We need a spacer that holds two frame plates of a spraying drone apart where no other member joins them.

- The plates are 2 mm aluminium with 46 mm between their facing sides. Each has a 4.5 mm hole on the spacer's axis.
- An M4 button-head screw enters from each side and reaches 6 mm past the plate's inner face.
- Screw tension is about 2 kN. The loaded craft, 24.3 kg, stands on four legs, so one spacer may also carry 60 N along its axis.
- It gets wet with farm chemicals and is hosed down daily.
- The screws must come out and go back for repairs.

Four per craft, 4,000 a year.

The length is fixed at 46 mm, and the rest follows from the screw. I turn the post from 10 mm 6061-T6 bar and leave the outside as drawn, so the lathe only has to work on the ends.

With 0.5 mm chamfers the end face is 9 mm across. Around the plate's 4.5 mm hole that leaves 48 mm², and 2 kN of screw tension presses on it with 42 MPa, which neither plate nor post minds. The 60 N from standing adds about 1 MPa.

Each end has its own blind M4 thread, 9 mm deep for 6 mm of screw, with three pitches of drilled hole below it for the tap. The middle stays solid, since there is no need to drill through 46 mm. Both ends are alike, so it can't go in upside down. Anodising protects it from the spray.

The model, in OpenSCAD:

```openscad
// Post.

$fn = 96;

FRAME_GAP = 46;
POST_D = 10;
POST_THREAD = 9;
PITCH = [[3, 0.5], [4, 0.7], [5, 0.8], [6, 1.0]];
eps = 0.01;

function tap_drill_depth(size, depth) = depth + 3 * lookup(size, PITCH);

// A blind thread down from z = 0, with the tap drill's hole under it.
module tapped_hole(size, depth) {
    core = (size - lookup(size, PITCH)) / 2;
    end = tap_drill_depth(size, depth);
    rotate_extrude()
        polygon([
            [0, eps],
            [size / 2, eps],
            [size / 2, -depth],
            [core, -depth],
            [core, -end],
            [0, -end - core * tan(31)]
        ]);
}

// A cylinder up from z = 0 with both rims chamfered.
module chamfered_cylinder(r, h, c) {
    rotate_extrude()
        polygon([
            [0, 0],
            [r - c, 0],
            [r, c],
            [r, h - c],
            [r - c, h],
            [0, h]
        ]);
}

module post() {
    difference() {
        chamfered_cylinder(POST_D / 2, FRAME_GAP, 0.5);
        translate([0, 0, FRAME_GAP]) tapped_hole(4, POST_THREAD);
        rotate([180, 0, 0]) tapped_hole(4, POST_THREAD);
    }
}

post();
```
